The fixed race of a robot wrist's output bearing, needed 6,000 times a year, is also the gear's housing and sees 60 N m of tilt. Taking heights from the face that clamps the gear's flange (54 to 70 mm diameter, sealed by a 56 x 1 O-ring), 38 crossed rollers of 4 x 3.8 mm run on a 50 mm circle at 4.9 mm against an inner race 49 mm across, a 58 x 5 lip seal closes the far end, and a turning part 50 mm wide starts at 15.1 mm. The outside is a 70 h7 pilot, eight M3 screws pass through on a 64 mm circle and four more at right angles, midway between them, end in this ring; the rollers enter from the side, between two through screws, where a 6 mm plug with a 7.8 x 0.6 mm head then closes the way, its head seated at 34 mm radius and locked by a 2 mm spring pin.

Raceway and housing in one ring means a hard skin on a soft body. It is 100Cr6 bearing tube, turned and drilled, with the flanks hardened and ground to a 1 mm skin; the threads stay soft and don't turn brittle.

The raceway is a 90 degree groove, with a relief at its root so the wheel can run out. The relief ends at 28.1 mm radius and the 3.5 mm screw holes begin at 30.25, leaving 2.15 mm between them. Stacking the groove below a 5.2 mm deep seal seat gives a height of 14.1 mm, 1 mm clear of the turning part.

A tilted roller measures 5.2 mm across its chamfered corners, so it passes the 6 mm side hole. The head's counterbore keeps it inside the 70 mm pilot. The pin's hole runs right through, 1.3 mm from the head's seat and 1.7 mm from the seal's.

The model, in FreeCAD:

```python
"""Outer ring. Origin: the middle of the face that clamps the flexspline."""

import FreeCAD as App
import Part
from FreeCAD import Vector
from math import cos, radians, sin, sqrt, tan

EDGE = 0.5
LEAD_IN = 0.3
PILOT_PLAY = 0.02
SCREW_D, SCREW_PITCH = 3, 0.5
BOLT_HOLE_D, BOLT_MOUTH_D = 3.5, 3.8
THREAD_DEPTH, TAP_DRILL_DEPTH = 6, 7
TAP_DRILL_D = SCREW_D - SCREW_PITCH
COVER_SCREWS = 4
FIXED_PCD, FIXED_BOLTS = 64, 8
FIRST_FIXED_BOLT = 180 / FIXED_BOLTS
MAIN_SEAL_D, MAIN_SEAL_W = 58, 5
SEAL_SUNK = 0.2
MAIN_SEAT_DEPTH = MAIN_SEAL_W + SEAL_SUNK
FLANGE_ORING_BORE = 56
GROOVE_W, GROOVE_DEPTH = 1.5, 0.75
FLANGE_BORE = 54
RING_D, RING_H = 70, 14.1
RING_BORE = 51
ROLLER_PCD = 50
ROLLER_D = 4
RACE_H = 4.9  # above the outer ring's lower face
RELIEF_W, RELIEF_REACH = 1, 3.1
PLUG_D, PLUG_L, PLUG_ANGLE = 6, 9.1, 45
PLUG_HEAD_H = 0.6
PLUG_COUNTERBORE_D = 8
PLUG_SEAT_R = RING_BORE / 2 + PLUG_L - PLUG_HEAD_H
PIN_D = 2
PIN_PCD = 63.4

UP, DOWN = Vector(0, 0, 1), Vector(0, 0, -1)


def chamfered(corners):
    """Points of a turned contour from its corners: (diameter, z) or (diameter, z, chamfer)."""
    spots = [Vector(corner[0] / 2, 0, corner[1]) for corner in corners]
    points = []
    for k, (spot, corner) in enumerate(zip(spots, corners)):
        sides = (spots[k - 1], spots[(k + 1) % len(spots)])
        points += [spot + (side - spot).normalize() * corner[2] for side in sides] if corner[2:] else [spot]
    return points


def turned(points):
    """The solid of revolution about Z of a closed contour in the XZ plane."""
    face = Part.Face(Part.makePolygon(points + points[:1]))
    return face.revolve(Vector(0, 0, 0), UP, 360)


def raceway(z, x=ROLLER_PCD / 2):
    """The square channel of the crossed rollers, with a grinding relief at both roots."""
    h = ROLLER_D / sqrt(2)
    channel = turned([Vector(x + h, 0, z), Vector(x, 0, z + h), Vector(x - h, 0, z), Vector(x, 0, z - h)])
    low, high = z - RELIEF_W / 2, z + RELIEF_W / 2
    relief = turned([
        Vector(x - RELIEF_REACH, 0, low), Vector(x + RELIEF_REACH, 0, low),
        Vector(x + RELIEF_REACH, 0, high), Vector(x - RELIEF_REACH, 0, high)])
    return channel.fuse(relief)


def polar(radius, angle, z=0):
    return Vector(radius * cos(radians(angle)), radius * sin(radians(angle)), z)


def countersunk(diameter, mouth, depth, angle, point, direction):
    """A hole from point along direction, with a conical mouth."""
    sink = (mouth - diameter) / 2 / tan(radians(angle / 2))
    hole = Part.makeCylinder(diameter / 2, depth, point, direction)
    return hole.fuse(Part.makeCone(mouth / 2, diameter / 2, sink, point, direction))


rim, seal_floor = RING_D - PILOT_PLAY, RING_H - MAIN_SEAT_DEPTH
ring = turned(chamfered([
    (RING_BORE, EDGE), (FLANGE_BORE, 0), (rim, 0, LEAD_IN), (rim, RING_H, LEAD_IN), (MAIN_SEAL_D, RING_H, LEAD_IN),
    (MAIN_SEAL_D, seal_floor), (RING_BORE, seal_floor)]))
ring = ring.cut(raceway(RACE_H))

groove = Part.makeCylinder(FLANGE_ORING_BORE / 2 + GROOVE_W, GROOVE_DEPTH)
groove = groove.cut(Part.makeCylinder(FLANGE_ORING_BORE / 2, GROOVE_DEPTH))
ring = ring.cut(groove)

for k in range(FIXED_BOLTS):
    spot = polar(FIXED_PCD / 2, FIRST_FIXED_BOLT + k * 360 / FIXED_BOLTS, RING_H)
    ring = ring.cut(countersunk(BOLT_HOLE_D, BOLT_MOUTH_D, 2 * RING_H, 90, spot, DOWN))

for k in range(COVER_SCREWS):
    spot = polar(FIXED_PCD / 2, k * 360 / COVER_SCREWS)
    ring = ring.cut(Part.makeCylinder(TAP_DRILL_D / 2, TAP_DRILL_DEPTH, spot, UP))
    ring = ring.cut(Part.makeCylinder(SCREW_D / 2, THREAD_DEPTH, spot, UP))

seat, outward = polar(PLUG_SEAT_R, PLUG_ANGLE, RACE_H), polar(1, PLUG_ANGLE)
ring = ring.cut(Part.makeCylinder(PLUG_COUNTERBORE_D / 2, 2 * PLUG_HEAD_H, seat, outward))
ring = ring.cut(countersunk(PLUG_D, PLUG_D + 2 * LEAD_IN, PLUG_L, 60, seat, outward * -1))

ring = ring.cut(countersunk(PIN_D, PIN_D + 2 * LEAD_IN, 2 * RING_H, 90, polar(PIN_PCD / 2, PLUG_ANGLE), UP))

result = ring.removeSplitter()
Part.show(result)
```
